A stepper motor turns a small gear pump through this shaft, at up to 640 rpm in oil, shampoo and rinse water. All positions are measured along it from the middle of the gear.

- Gear: 24.4 mm diameter, 12 mm wide, 8 mm bore. It must slide off by hand for washing and is driven by a 2 × 2 × 10 mm parallel key.
- Carbon bushes, 8.01 mm bore when fitted: from 6 to 16 mm on both sides.
- Lip seal for an 8 mm shaft: 22 to 28 mm on the motor side.
- Coupling, 8 mm bore: starts at 38 mm. Its M4 set screw bears at 43 mm, and the motor's own shaft begins at 57 mm.
- Torque: 0.5 N m running, 1.2 N m if the pump jams.
- Liquid at 3 bar pushes the gear sideways.
- 300 a year.

Seal lip and carbon bushes both need a hard, smooth surface, and the liquids rule out plain steel. The shaft is 420 stainless, turned and milled, then hardened and ground to 7.97 mm. That gives 0.04 mm clearance in the bushes.

It runs from 16 mm on one side, the end of the bush, to 49 mm on the other, which puts 11 mm in the coupling and stays 8 mm short of the motor's shaft. Both ends taper over 1 mm, to lead into bushes, gear and seal.

The side load is 0.3 MPa × 24.4 × 12 = 88 N. Over 22 mm between bush centres it bends the shaft by 484 N mm. Even counted as a 6.8 mm round at the keyseat, that is about 16 MPa.

The keyseat's floor lies 2.8 mm from the axis. A flat 12 mm long takes the set screw, so its burr can't jam the coupling.

The model, in CadQuery:

```python
"""Drive shaft."""

import math
import cadquery as cq

BUSH_BORE = 8
JOURNAL_D, SHORT_END, DRIVE_END, FLAT_L, FLAT_AT = BUSH_BORE - 0.03, 16, 49, 12, 3.5  # the shafts' ends are from the middle of the gear
GEAR_KEY = 2
GEAR_KEY_L = 10
KEYSEAT_AT = 2.8


def shaft_end(z):
    """Outline of a shaft's end, with a lead-in for bush, gear and seal."""
    return [((JOURNAL_D - 1) / 2, z), (JOURNAL_D / 2, z - math.copysign(1, z))]


def gear_shaft(back):
    shaft = (
        cq.Workplane("XZ")
        .polyline([(0, -back), *shaft_end(-back), *shaft_end(SHORT_END)[::-1], (0, SHORT_END)])
        .close()
        .revolve(360, (0, 0, 0), (0, 1, 0))
    )
    keyseat = (
        cq.Workplane("YZ")
        .workplane(offset=KEYSEAT_AT)
        .slot2D(GEAR_KEY_L, GEAR_KEY, 90)
        .extrude(GEAR_KEY)
    )
    return shaft.cut(keyseat)


flat = (
    cq.Workplane("XY")
    .box(2, JOURNAL_D, FLAT_L, centered=(True, True, False))
    .translate((FLAT_AT + 1, 0, -DRIVE_END))
)

result = gear_shaft(DRIVE_END).cut(flat)
```
